This is the front half of a desk fan's stand, which carries the tilting head between two arms. Sizes in mm: x from the middle, y from the desk, z forward from the joint with the rear half.

- Head pivots: 14.8 diameter at y=150, x=±91 to ±94; then wheels of radius 10 to x=±100.
- At x=±97.5, a 3 mm ball and a 2.8 mm spring press rearward on each wheel. The spring spans z=12.1 to 18.6.
- Rear half: 2.6 screws at (±98,120), seat z=1; (±82,78) and (±61,12), seat z=11.
- Circuit board: holes (±27,35), front face z=27.
- Button strip: screw (0,10), peg holes 2.5 at (±13,10), front face z=38.8.
- Buttons: 1.5 outside the arcs (3.5,43.3)-(11,43.9)-(20.8,46)-(13.5,41.2)-(3.5,40.1), and mirrored.
- Cell: 18.4×69, along x at y=15, z=6.5, on foam.
- Feet: 8 diameter, x=±36, z=42.
- A 3 mm cable runs down the right arm, with two 1.4 mm leads side by side in front of it.
- Each pivot carries 220 N vertically.
- 200,000 a year.

Nearly everything here is fitted from behind, so the half is one ABS moulding drawn straight forward. Its edge lies on the tilt axis, which makes each pivot seat an open half-round of 15.1 mm, 0.15 mm clear of the journal.

The wall is 2 mm. Drafted bosses, 5.2 mm at their tips, rise from it to each screw seat, with 2.1 mm pilot holes. Two 2.3 mm pegs locate the button strip. A 1.5 mm lip along the edge finds the rear half. It stops 7.6 mm above and below the tilt axis. If it ran on to the pivot seats, its ends would hook round them and narrow each mouth to 14.8 mm: an undercut of 0.15 mm a side in the mould, and no play for the journal on its way in.

Each ball and spring sits in a blind bore, 3.05 mm at its floor, tied to the arm's wall by a rib. The floor at z=18.6 sets the spring's length.

Ribs at x=±24 cradle the cell, and end ribs leave it at most 0.5 mm at each end. Four forks in the right arm, with slots 0.3 mm narrower than the cable, keep the leads away from the screws. The button openings leave 0.35 mm all round.

CAD program (FreeCAD, mm):

```python
"""Cradle front."""

from math import cos, radians, sin, sqrt, tan
import FreeCAD as App
import Part
from FreeCAD import Vector

WALL = 2
DRAFT = 0.6
PILOT = 2.1
BOSS = 5.2
AXIS_HEIGHT = 150
OVAL_A = 90
LIP_H = 1.5
JOURNAL_D = 15
WHEEL_R = 10
WHEEL_X1 = 100
NOTCH_DEPTH = 0.7
NOTCH_FLANK = 30
BALL_X, BALL_D = 97.5, 3
BALL_Z = WHEEL_R - NOTCH_DEPTH + BALL_D / 2 / cos(radians(NOTCH_FLANK))
SPRING_D = 2.8
SPRING_WIRE = 0.35
SPRING_FITTED = 6.5
SPRING_Z = BALL_Z + sqrt((BALL_D / 2) ** 2 - (SPRING_D / 2 - SPRING_WIRE) ** 2)
CRESCENT = [(0, 48.8, 0, -18, 50, 16), (17, 50, 27, -12, 50, 15.5), (34, 54, 52, 1.5, 48.5, 14.5), (50, 62, 72, 22.5, 44.5, 12.5),
            (65, 73.5, 87.5, 46, 38.5, 10), (77.5, 89, 98.5, 70.5, 33, 8), (86.5, 106.5, 105, 95.5, 28, 6), (90.7, 122, 107.8, 118, 25, 5),
            (91.3, 137, 107.7, 136, 23, 4), (91.3, 150, 106.2, 150, 22, 3.5), (91.3, 159, 104.5, 159, 20.5, 3), (91.3, 166.5, 102.7, 166.5, 17, 2.5),
            (91.8, 171.5, 100.5, 171.5, 11.5, 2), (93, 174.3, 98.7, 174.3, 6.8, 1.5), (94.2, 175.3, 97.2, 175.3, 3, 1)]
PLINTH = [(0, 69, 47), (6, 72.5, 49.3), (12, 71.5, 47.5), (18, 69.5, 43), (25, 68.5, 35)]  # height, half width, half depth
PLINTH_FULLNESS = 3.6
BEYOND = 58  # bosses and ribs are drawn this far, then trimmed to the wall
PAD_H = 2.2
PAD_Z = 42
PANEL_DEPTH, PANEL_Z = 0.4, 22
PANEL = [(30, 54), (35.5, 31), (26, 15.5), (0, 13)]  # top, side, bottom corner, bottom middle
ARM_SCREW = (98, 120)
WELLS = [((s * x, y), z) for s in (1, -1) for x, y, z in ((*ARM_SCREW, 1), (82, 78, 11), (61, 12, 11))]  # place, and z where the halves meet
KEY = [(3.5, 43.3), (11, 43.9), (20.8, 46), (13.5, 41.2), (3.5, 40.1)]  # right button, inside its rounded edge, from the inner top corner
KEY_CORNER = 1.5
KEY_GAP = 0.35
KEY_LAP = 2  # the wall above each button ends in a land, this far in front of the button's back
STRIP = [(6, 37), (14, 37), (19.5, 41.5), (31, 41.5), (48, 27)]  # y, z along its back: bar, step, arms, levers
STRIP_T = 1.8
STRIP_SCREW, STRIP_PEGS, PEG_D, STRIP_SEAT = (0, 10), [(13, 10), (-13, 10)], 2.5, STRIP[0][1] + STRIP_T
CONTROL_Y = 33
CONTROL_Z = 27
CONTROL_HOLES = [(27, 2), (-27, 2)]
CABLE_D = 3
LEAD_GRIP = 0.3
ARM_FORKS, FORK_FLOOR = [(102.7, 131), (102, 109), (96.5, 88), (88, 64)], 9  # one above and one below each screw of the right arm
CELL_D, CELL_L, CELL_Y, CELL_Z = 18.4, 69, 15, 6.5  # protected 18650 cell
FRONT_SADDLE = (24, 21.5)
SLOPE = tan(radians(DRAFT))


def peg(at, d, tip, root, slope=SLOPE):
    """A boss or core pin along z: d across at its tip, widening by the draft toward its root."""
    way = 1 if root > tip else -1
    length = abs(root - tip)
    return Part.makeCone(d / 2, d / 2 + slope * length, length, Vector(*at, tip), Vector(0, 0, way))


def pilot(at, mouth, floor):
    """The drafted hole that a tapping screw cuts its thread in."""
    return peg(at, PILOT + 0.05, mouth, floor, -SLOPE)


def rectangle(x0, x1, y0, y1, z):
    return Part.makePolygon([Vector(x0, y0, z), Vector(x1, y0, z), Vector(x1, y1, z), Vector(x0, y1, z), Vector(x0, y0, z)])


def web(x0, x1, y0, y1, tip, root, slope=SLOPE):
    """A rib along z: the given rectangle at its tip, widening by the draft toward its root."""
    grow = slope * abs(root - tip)
    ends = [rectangle(x0, x1, y0, y1, tip), rectangle(x0 - grow, x1 + grow, y0 - grow, y1 + grow, root)]
    return Part.makeLoft(ends, True, True)


def fork(x0, x, x1, y, tip, floor, lead):
    """A rib from x0 to x1, with a slot at x that pinches leads of that width, and a lead-in."""
    slot = (x - (lead - LEAD_GRIP) / 2, x + (lead - LEAD_GRIP) / 2, y - 2, y + 2)
    rib = web(x0, x1, y - 0.5, y + 0.5, tip, BEYOND)
    return rib.cut(web(*slot, floor, tip - 1)).cut(web(*slot, tip + 1, tip - 1, 0.5))


def side_prism(outline, reach):
    """The solid over a closed outline of (y, z) points, reaching that far to either side."""
    points = [Vector(-reach, y, z) for y, z in outline]
    return Part.Face(Part.makePolygon(points + points[:1])).extrude(Vector(2 * reach, 0, 0))


def superellipse(a, b, n, angle):
    c, s = cos(radians(angle)), sin(radians(angle))
    r = (abs(c) ** n + abs(s) ** n) ** (-1 / n)
    return a * r * c, b * r * s


def bezier(poles):
    curve = Part.BezierCurve()
    curve.setPoles(poles)
    return curve.toShape()


def lowest_face(shape):
    return min(shape.Faces, key=lambda face: face.CenterOfMass.z)


def smooth_body(sections):
    """A smooth solid through half sections, closed by a true plane at the parting side."""
    solid = Part.makeLoft(sections, True, False, False, 8)
    back = lowest_face(solid)
    # Part.Face would take up the loft's spline surface again, which removeSplitter can't merge
    flat = Part.makeFace(back.OuterWire, "Part::FaceMakerBullseye")
    if flat.normalAt(0, 0).z > 0:
        flat.reverse()
    return Part.Solid(Part.Shell([face for face in solid.Faces if not face.isSame(back)] + [flat]))


def crescent_section(row, wall):
    """Half a section of the cradle: from the inner edge over the shoulder to the ridge, and down the flank to the outer edge."""
    x0, y0, x1, y1, depth, ridge = row
    tip = max(0, (min(y0, y1) - AXIS_HEIGHT) / (CRESCENT[-1][1] - AXIS_HEIGHT))  # 0 below the pivot, 1 at the arm's end
    t, across = wall * (1 - 0.4 * tip ** 2), Vector(x1 - x0, y1 - y0, 0)
    width, start = across.Length, -wall / 2
    along = across * (1 / width)

    def at(u, z):
        return Vector(x0, y0 - tip * (wall + 0.02 * z), z) + along * u

    crest, top = width - ridge - 0.3 * t, depth - t
    face = [at(t, start), at(t + 0.016 * depth, 0.62 * top), at(t + 0.025 * depth, 0.96 * top), at(0.26 * crest + 0.74 * t, top), at(crest, top)]
    flank = [face[-1], at((crest + width - t) / 2, top - 0.3 * ridge), at(width - t - 0.04 * depth, 0.6 * top), at(width - t, start)]
    return Part.Wire([bezier(face), bezier(flank), Part.LineSegment(flank[-1], face[0]).toShape()])


def crescent(wall):
    rows = CRESCENT[:-1] if wall > 1 else CRESCENT
    left = [(-x0, y0, -x1, *rest) for x0, y0, x1, *rest in rows[:0:-1]]
    return smooth_body([crescent_section(row, wall) for row in left + rows])


def plinth(wall):
    sections = []
    for y, a, b in PLINTH:
        rise = wall * max(0, y - PLINTH[1][0]) / 25
        arc = [superellipse(a - wall, b - wall / 2, PLINTH_FULLNESS, angle) for angle in range(0, 181, 10)]
        points = [Vector(x * (1 - 0.02 * z / b), y - rise, z - wall / 2) for x, z in arc]
        curve = Part.BSplineCurve()
        curve.interpolate(Points=points, InitialTangent=Vector(-0.03, 0, 1), FinalTangent=Vector(-0.03, 0, -1))
        sections.append(Part.Wire([curve.toShape(), Part.LineSegment(points[-1], points[0]).toShape()]))
    return smooth_body(sections)


def underside(z):
    return PAD_H + 0.04 + (z - PAD_Z) * SLOPE


def cradle(wall):
    """The front half of the cradle as a solid, or what lies that far inside it."""
    below = side_prism([(underside(-10) + wall, -10), (underside(70) + wall, 70), (-50, 70), (-50, -10)], 200)
    return crescent(wall).fuse(plinth(wall)).cut(below).removeSplitter()


def lip_block(body, wall):
    """The parting outline of a cradle body, drawn rearward by the height of the lip."""
    outline = lowest_face(body).translated(Vector(0, 0, wall / 2))
    return outline.extrude(Vector(0, 0, -LIP_H))


def key_prism(grow, z0, z1, slope=SLOPE):
    """The right button's outline, grown all round, drawn from z0 to z1 with draft."""
    ends = []
    for z, more in ((z0, grow), (z1, grow - slope * (z1 - z0))):
        p = [Vector(x, y, z) for x, y in KEY]
        outline = Part.Wire([
            Part.Arc(p[0], p[1], p[2]).toShape(),
            Part.Arc(p[2], p[3], p[4]).toShape(),
            Part.LineSegment(p[4], p[0]).toShape(),
        ])
        ends.append(outline.makeOffset2D(KEY_CORNER + more))
    return Part.makeLoft(ends, True, True)


far = BEYOND
posts = WELLS + [((x, CONTROL_Y + y), CONTROL_Z) for x, y in CONTROL_HOLES] + [(STRIP_SCREW, STRIP_SEAT)]

# the shallow field round the buttons
panel_points = [Vector(x, y, PANEL_Z) for x, y in PANEL + [(-x, y) for x, y in PANEL[-2::-1]]]
panel_curve = Part.BSplineCurve()
panel_curve.interpolate(panel_points)
panel_outline = Part.Wire([panel_curve.toShape(), Part.LineSegment(panel_points[-1], panel_points[0]).toShape()])
panel = Part.Face(panel_outline).extrude(Vector(0, 0, far)).cut(crescent(PANEL_DEPTH))

ribs = [peg(at, BOSS, z, far) for at, z in posts]
ribs += [peg(at, PEG_D - 0.2, STRIP[0][1] - 1, far) for at in STRIP_PEGS]
ribs += [web(x - 0.5, x + 0.5, 0, STRIP[1][0] - 0.5, STRIP_SEAT, far) for x, _ in STRIP_PEGS]
ribs += [fork(x - 6, x, x + 12, y, 0.5, FORK_FLOOR, CABLE_D) for x, y in ARM_FORKS]  # keep the head's leads away from the screws
for s in (1, -1):
    ribs += [web(s * x - 0.5, s * x + 0.5, 0, FRONT_SADDLE[1], tip, far) for x, tip in ((FRONT_SADDLE[0], CELL_Z), (CELL_L / 2 + 1, 0.5))]
    # Socket of the detent's ball and spring, tied to the wall
    ribs.append(peg((s * BALL_X, AXIS_HEIGHT), BALL_D + 2.6, WHEEL_R + 0.3, far))
    ribs.append(web(*sorted((s * OVAL_A, s * BALL_X)), AXIS_HEIGHT - 1.5, AXIS_HEIGHT + 1.5, WHEEL_R + 1, far))
cell_room = Part.makeCylinder(CELL_D / 2, CELL_L, Vector(CELL_L / 2, CELL_Y, CELL_Z), Vector(-1, 0, 0))
mid_wall = cradle(1)
inside = ribs[0].multiFuse(ribs[1:]).cut(cell_room).common(mid_wall)

holes = Part.makeCompound([pilot(at, z, z + 26) for at, z in posts]).common(cradle(1.6))

right_opening = key_prism(KEY_GAP + SLOPE * STRIP[-1][1], 0, far)
openings = [right_opening, right_opening.mirror(Vector(0, 0, 0), Vector(1, 0, 0))]

# All that lies behind a face KEY_LAP in front of the key strip's back
behind_strip = side_prism(
    [(-50, 0), (100, 0)] + [(y, z + KEY_LAP) for y, z in [(100, STRIP[-1][1]), *STRIP[:0:-1], (-50, STRIP[0][1])]], 50
)

cavity = cradle(WALL)
half_shell = cradle(0).cut(cavity)
lip = lip_block(mid_wall, 1).cut(lip_block(cavity, WALL))  # locating lip
half = JOURNAL_D / 2 + 0.1  # the lip stops this far above and below the tilt axis, clear of the pivot seats' mouths
for s in (1, -1):
    lip = lip.cut(web(*sorted((s * OVAL_A, s * WHEEL_X1)), AXIS_HEIGHT - half, AXIS_HEIGHT + half, 1, -LIP_H - 1))
front = lip.fuse(half_shell).fuse(inside).cut(panel).cut(holes)
for s in (1, -1):
    pivot_seat = Part.makeCylinder(
        JOURNAL_D / 2 + 0.05,
        WHEEL_X1 - OVAL_A,
        Vector(max(s * OVAL_A, s * WHEEL_X1), AXIS_HEIGHT, 0),
        Vector(-1, 0, 0),
    )
    front = front.cut(pivot_seat)
    front = front.cut(peg((s * BALL_X, AXIS_HEIGHT), BALL_D + 0.05, SPRING_Z + SPRING_FITTED, WHEEL_R))
for opening in openings:
    land = opening.translated(Vector(0, KEY_LAP, 0)).cut(behind_strip)
    front = front.cut(opening).cut(land)

result = front.removeSplitter()
Part.show(result)
```
